Foot of a palletizing robot, 500 a year. Datum: centre of the underside, x forward, z up; mm.
- Deck: eight M24 on Ø920, at 35° and 55° from the x axis in each quadrant; Ø16 pins at (−300, 300), (300, −300).
- Reducer, face z 216: pilot Ø372; eighteen M16×60 from below on Ø316, from 10°; collar Ø130×6 beneath; drain plug at radius 100, 120°.
- Ø52 conduit, clamped by an M10 stud at (−200, −60), then in a loose bow at z 37 round to the axis and up it.
- Rear panel 260×280: x −412, centre z 187. Lid: M8 at (−350, ±118), z 332. Inside, an M8 earth screw.
- Slewing stop: loose Ø50 tube with 60 mm square ends, radius 298, centre z 248, halted 31.5° either side of the rear; 154 kN. Its striker sweeps radius 322, z 238–258.
- Zeroing block, Ø8 shank: radius 264, −155°, z 335.
- Lifting forks 120×50.
- Tipping 26 kN m, torque 12 kN m; hose water.

Reducer seat, cable room, fork tunnels and stop groove all belong to one stiff body, so I cast it in ductile iron in sand, with cores for the hollows. Side walls are 12 mm.

The roof under the reducer is 35 mm thick after milling. An M16 × 60 screw then has 25 mm of thread left for the reducer. The pilot is a recess 6 mm deep, with a second step below it for the tube's collar.

The base stands on four milled pads, each with two bolts, so only small areas must be flat. The tunnels are 136 × 66 mm, which leaves 8 mm on every side of a fork for careless driving.

At the rear a tower serves as junction box and holds the curved groove. Its ends stand out as wings, which put metal behind the 154 kN. A slot lets the striker pass, and a notch in the groove's inner edge drains it.

CAD program (CadQuery, mm):

```python
"""Base."""

import math
import cadquery as cq

STOCK = 4  # on the faces and in the bores of castings that are machined
PITCH = {3: 0.5, 4: 0.7, 5: 0.8, 6: 1, 8: 1.25, 10: 1.5, 12: 1.75, 16: 2, 24: 3}
CLEARANCE = {3: 3.4, 4: 4.5, 5: 5.5, 6: 6.6, 8: 9, 10: 11, 12: 13.5, 16: 17.5, 24: 25}
CARRIER, HUB_CIRCLE, HUB_ANGLES = 372, 316, range(10, 360, 20)  # the reducer
COLLAR, COLLAR_HEIGHT = 130, 6  # of the tube that takes the cables through the reducer
DRAIN, DRAIN_HOLE = (100, 120), 26  # in the carrier's face: radius and angle, the hole that the plug is reached through
A1_GAUGE = (264, -65)
A1_ZEROED = -90
NOTCH_SHANK = (8, 9)
SPOT_DEPTH = 3
BASE_FLANGE = [(378, 110, 150), (415, 195, 60), (415, 285, 40), (285, 415, 40), (-285, 415, 40), (-415, 285, 40)]
BASE_PAD = [(409, 205, 10), (409, 282, 30), (282, 409, 30), (205, 409, 10), (205, 370, 15), (370, 205, 15)]
PAD_HEIGHT, FLANGE_TOP, BOLT_SEAT = 6, 34, 31
BOLT_CIRCLE, BOLT_ANGLES = 920, (35, 55, 125, 145, 215, 235, 305, 325)  # eight M24
DOWELS = [(-300, 300), (300, -300)]
DOWEL = 16
BASE_ROWS = [(20, 358, 150, 212, 410), (60, 332, 152, 188, 404), (130, 292, 155, 155, 392), (182, 264, 155, 130, 381), (200, 246, 148, 117, 364), (212, 205, 120, 97, 300)]
BASE_WALL, BASE_ROOF = 12, 181
A1_Z, A1_BOSS, A1_RECESS = 216, 424, 6  # the carrier's face
FORK_Y, FORK_WIDTH, FORK_Z, FORK_HEIGHT, FORK_CORNER = 288, 136, 142, 66, 22
RECESS_X, RECESS_WIDTH, RECESS_Z = 222, 130, 95
TOWER_BACK, TOWER_FRONT, TOWER_TOP, TOWER_WIDTH, TOWER_WALL, TOWER_ROOF = -412, -244, 332, 270, 9, 203  # the junction box
SHELF_RADIUS, SHELF_WIDTH = 251, 264  # the tower's top reaches over the drag stop
NOTCH_PAD, NOTCH_PAD_Z = 24, TOWER_TOP + SPOT_DEPTH
TOWER_RESTS = [(-388, -121), (-388, 121), (-239, 112)]  # with the notch's pad they carry the casting on the mill, and are then milled off
STOP_FLOOR = 218
GROOVE, GROOVE_HEIGHT, GROOVE_ARC, STOP_SHAFT = (266, 334), 68, 31.5, (-334, -261, 130)  # radii; half its angle; back, front, width
STRIKER_WAY = (327, 234, 262)  # the slot that the striker passes: radius, from, to
WING, WING_Z = [(-372, 130), (-280, 203, 14), (-194, 141)], (140, 208, 302)  # the groove's ends stand out of the tower: plan; foot, knee and top
PANEL_Z = 187
LID_SCREWS = [(-350, -118), (-350, 118)]
BASE_EARTH = (-262, 60, 186)
BASE_CLAMP_PLACE = (-200, -60)
FRONT = "YZ"  # y and z across, along +x
SIDE = "XZ"  # x and z across, along -y


def polar(radius, angle):
    return radius * math.cos(math.radians(angle)), radius * math.sin(math.radians(angle))


def up(z, x=0, y=0):
    return cq.Plane((x, y, z), (1, 0, 0), (0, 0, 1))


def down(z, x=0, y=0):
    return cq.Plane((x, y, z), (1, 0, 0), (0, 0, -1))


def behind(x, y=0, z=0):
    return cq.Plane((x, y, z), (0, -1, 0), (-1, 0, 0))


def outline(corners, plane="XY", offset=0):
    """A closed wire through corners (u, v) or (u, v, radius)."""
    ends = []
    for before, here, after in zip(corners[-1:] + corners[:-1], corners, corners[1:] + corners[:1]):
        p = cq.Vector(*here[:2])
        a, b = ((cq.Vector(*q[:2]) - p).normalized() for q in (before, after))
        radius = here[2] if len(here) > 2 else 0
        if radius:
            half = a.getAngle(b) / 2
            reach = radius / math.tan(half)
            middle = p + (a + b).normalized() * (radius / math.sin(half) - radius)
            ends.append((p + a * reach, middle, p + b * reach))
        else:
            ends.append((p, None, p))
    wire = cq.Workplane(plane).workplane(offset=offset).moveTo(ends[-1][2].x, ends[-1][2].y)
    for start, middle, end in ends:
        wire = wire.lineTo(start.x, start.y)
        if middle is not None:
            wire = wire.threePointArc(middle, end)
    return wire.close()


def slab(corners, start, end, plane="XY"):
    return outline(corners, plane, start).extrude(end - start)


def turned(profile):
    """A solid of revolution about z, from corners (radius, height) or (radius, height, edge radius)."""
    return outline(profile, SIDE).revolve(360, (0, 0), (0, 1))


def rod(d, start, end, at=(0, 0)):
    return cq.Workplane("XY", origin=(at[0], at[1], start)).circle(d / 2).extrude(end - start)


def rectangle(u0, u1, v0, v1, radius=0):
    return [(u0, v0, radius), (u1, v0, radius), (u1, v1, radius), (u0, v1, radius)]


def block(x0, x1, y0, y1, z0, z1, radius=0):
    return slab(rectangle(x0, x1, y0, y1, radius), z0, z1)


def both_sides(half):
    """Corners on the side of positive v, and their mirror image."""
    return half + [(c[0], -c[1], *c[2:]) for c in half[::-1] if c[1]]


def even(rows, count):
    """Rows at even steps, on curves that pass through the given ones and never overshoot them."""
    steps = [math.hypot(b[0] - a[0], max(abs(v - u) for u, v in zip(a[1:], b[1:]))) for a, b in zip(rows, rows[1:])]
    rates = [[(v - u) / h for u, v in zip(a, b)] for a, b, h in zip(rows, rows[1:], steps)]
    slopes = [rates[0], *([2 * p * q / (p + q) if p * q > 0 else 0 for p, q in zip(a, b)] for a, b in zip(rates, rates[1:])), rates[-1]]
    out = []
    for i in range(count):
        s, k = i * sum(steps) / (count - 1), 0
        while k < len(steps) - 1 and s > steps[k]:
            s, k = s - steps[k], k + 1
        t, h = s / steps[k], steps[k]
        out.append([(1 + 2 * t) * (1 - t) ** 2 * a + t * (1 - t) ** 2 * h * p + t * t * (3 - 2 * t) * b + t * t * (t - 1) * h * q for a, b, p, q in zip(rows[k], rows[k + 1], slopes[k], slopes[k + 1])])
    return out


def blended(corners, z):
    """A closed wire through corners (u, v, blend): each corner is rounded off over that length of its sides."""
    points = [cq.Vector(u, v, z) for u, v, _ in corners]
    count, edges = len(corners), []

    def foot(k, other):
        side, mine = points[other] - points[k], corners[k][2]
        wanted = mine + corners[other][2]
        return points[k] + side.normalized() * (mine / (1 + (wanted / (0.9 * side.Length)) ** 4) ** 0.25)

    for k in range(count):
        ahead = (k + 1) % count
        edges.append(cq.Edge.makeBezier([foot(k, k - 1), points[k], foot(k, ahead)]))
        edges.append(cq.Edge.makeLine(foot(k, ahead), foot(ahead, k)))
    return cq.Wire.assembleEdges(edges)


def base_section(front, shoulder, flank, side):
    return both_sides([(front, shoulder, 40), (flank, side, 22), (-flank, side, 22), (-front, shoulder, 40)])


def sculpted(rows, count):
    """A smooth solid along z. Each row is a height and the sizes from which base_section() draws the corners there."""
    return cq.Workplane(obj=cq.Solid.makeLoft([blended(base_section(*row[1:]), row[0]) for row in even(rows, count)]))


def drilled(plane, at, d, depth, drill, drill_depth):
    """Cutters for blind holes from a plane that looks out of the work. depth is that of the thread or of the full diameter."""
    steps = [(d / 2, 0.5), (d / 2, -depth), (drill / 2, -depth)]
    if drill_depth > depth:
        steps.append((drill / 2, -drill_depth))
    cutter = turned([(0, 0.5), *steps, (0, -drill_depth - 0.3 * drill)]).val()
    return cq.Workplane(plane).pushPoints(at).eachpoint(lambda loc: cutter.moved(loc), True)


def tapped(plane, at, d, depth):
    return drilled(plane, at, d, depth, round((d - PITCH[d]) * 20) / 20, depth + 3 * PITCH[d])


CENTRE = [(0, 0)]
BOLTS = [polar(BOLT_CIRCLE / 2, angle) for angle in BOLT_ANGLES]
NOTCH_PAD_AT = polar(A1_GAUGE[0], A1_GAUGE[1] + A1_ZEROED)


def fork_tunnels(wall=0):
    tunnel = slab(rectangle(FORK_Y - FORK_WIDTH / 2 - wall, FORK_Y + FORK_WIDTH / 2 + wall, FORK_Z - FORK_HEIGHT / 2 - wall, FORK_Z + FORK_HEIGHT / 2 + wall, FORK_CORNER + wall), -400, 400, FRONT)
    return tunnel.mirror("XZ", union=True)


def front_recess(wall=0):
    return outline(rectangle(RECESS_X + 4 - wall, 420, -RECESS_WIDTH / 2 - wall, RECESS_WIDTH / 2 + wall, 20 + wall), "XY", RECESS_Z - wall).extrude(170, taper=-1.5)


def tower():
    """The junction box, and the groove of the drag stop."""
    half, (foot, knee, top) = TOWER_WIDTH / 2, WING_Z
    wings = slab(both_sides(WING), foot, top).intersect(
        slab([(-half, foot), (half, foot), (half + knee - foot, knee), (half + knee - foot, top), (foot - knee - half, top), (foot - knee - half, knee)], TOWER_BACK, 0, FRONT))
    groove = turned(rectangle(*GROOVE, STOP_FLOOR, STOP_FLOOR + GROOVE_HEIGHT, 3)).intersect(
        slab([(0, 0), *(polar(-TOWER_BACK, 180 + side * GROOVE_ARC) for side in (-1, 1))], 0, TOWER_TOP))
    box = (
        slab([(-half - 6, 20), (half + 6, 20), (half, TOWER_TOP), (-half, TOWER_TOP)], TOWER_BACK, TOWER_FRONT, FRONT)
        .union(wings)
        .union(block(-300, -222, -SHELF_WIDTH / 2, SHELF_WIDTH / 2, top - 6, TOWER_TOP, 6))
        .cut(rod(2 * SHELF_RADIUS, A1_Z - 10, TOWER_TOP))
        .cut(rod(2 * STRIKER_WAY[0], *STRIKER_WAY[1:]))
        .cut(groove)
        .cut(block(*STOP_SHAFT[:2], -STOP_SHAFT[2] / 2, STOP_SHAFT[2] / 2, STRIKER_WAY[2] - 6, TOWER_TOP, 8))
        .cut(block(-GROOVE[0] - 6, -SHELF_RADIUS + 2, -12, 12, STOP_FLOOR - 1, STOP_FLOOR + 8))  # the groove drains here
    )
    for at in (NOTCH_PAD_AT, *TOWER_RESTS):
        box = box.union(rod(NOTCH_PAD, TOWER_TOP, NOTCH_PAD_Z + STOCK, at))
    return box


def base_skin():
    pads = slab(BASE_PAD, 0, PAD_HEIGHT).mirror("YZ", union=True).mirror("XZ", union=True)  # the four pads
    return (
        sculpted(BASE_ROWS, 12)
        .union(outline(both_sides(BASE_FLANGE), "XY", PAD_HEIGHT).extrude(FLANGE_TOP - PAD_HEIGHT, taper=2))
        .union(pads)
        .union(turned([(0, 190), (A1_BOSS / 2 + 1, 190), (A1_BOSS / 2, A1_Z + A1_RECESS + STOCK), (0, A1_Z + A1_RECESS + STOCK)]))
        .union(tower())
    )


def base_room():
    """What the cores leave open."""
    inside = [(z - 30 * (z < 30), front - 15, shoulder - 5, flank - 8, side - BASE_WALL) for z, front, shoulder, flank, side in BASE_ROWS[:4]]
    inside[-1] = (BASE_ROOF - STOCK, *inside[-1][1:])
    half = TOWER_WIDTH / 2 - 28
    return (
        sculpted(inside, 8)
        .cut(fork_tunnels(10))
        .cut(front_recess(10))
        .union(rod(96, 100, 260))
        .union(slab([(-440, 68), (-390, 68), (-390, 26), (-200, 26), (-200, BASE_ROOF - STOCK - 8), (BASE_EARTH[0], BASE_ROOF - STOCK - 8), (BASE_EARTH[0], TOWER_ROOF), (-335 - TOWER_WALL, TOWER_ROOF), (-335 - TOWER_WALL, 360), (-395, 360), (-395, 302), (-440, 302)], -half, half, SIDE))
    )


base = base_skin().cut(base_room()).cut(fork_tunnels()).cut(front_recess())

# notch and rests
base = base.cut(rod(NOTCH_PAD + 4, NOTCH_PAD_Z, NOTCH_PAD_Z + STOCK + 1, NOTCH_PAD_AT))
for at in TOWER_RESTS:
    base = base.cut(rod(NOTCH_PAD + 4, TOWER_TOP, NOTCH_PAD_Z + STOCK + 1, at))

# top, carrier, tube and screw heads
rim = A1_Z + A1_RECESS
base = (
    base
    .cut(rod(A1_BOSS + 10, rim, rim + STOCK + 0.5))
    .cut(turned([(0, A1_Z), (CARRIER / 2, A1_Z), (CARRIER / 2, rim - 1), (CARRIER / 2 + 1, rim), (CARRIER / 2 + 1, rim + 1), (0, rim + 1)]))
    .cut(rod(COLLAR + 0.2, A1_Z - COLLAR_HEIGHT, A1_Z + 0.5))
    .cut(rod(360, BASE_ROOF - STOCK - 0.5, BASE_ROOF))
)

# bolts, dowels, carrier and drain
base = (
    base
    .copyWorkplane(cq.Workplane(up(FLANGE_TOP)))
    .pushPoints(BOLTS).cboreHole(CLEARANCE[24], 48, FLANGE_TOP - BOLT_SEAT)
    .pushPoints(DOWELS).hole(DOWEL)
    .copyWorkplane(cq.Workplane(up(A1_Z)))
    .pushPoints([polar(HUB_CIRCLE / 2, angle) for angle in HUB_ANGLES]).hole(CLEARANCE[16], A1_Z - BASE_ROOF + 1)
    .pushPoints([polar(*DRAIN)]).hole(DRAIN_HOLE, A1_Z - BASE_ROOF + 1)
)

# panel, lid, notch, earth and clip
base = (
    base
    .cut(tapped(behind(TOWER_BACK, 0, PANEL_Z), [(x, y) for x in (-118, 118) for y in (-128, 0, 122)], 6, 12))
    .cut(tapped(up(TOWER_TOP), LID_SCREWS, 8, 16))
    .cut(drilled(up(NOTCH_PAD_Z), [NOTCH_PAD_AT], NOTCH_SHANK[0], NOTCH_SHANK[1] + 1, NOTCH_SHANK[0] - 0.25, NOTCH_SHANK[1] + 1))
    .cut(tapped(behind(*BASE_EARTH), CENTRE, 8, 14))
    .cut(tapped(down(BASE_ROOF - STOCK, *BASE_CLAMP_PLACE), CENTRE, 10, 15))
)

result = base
```
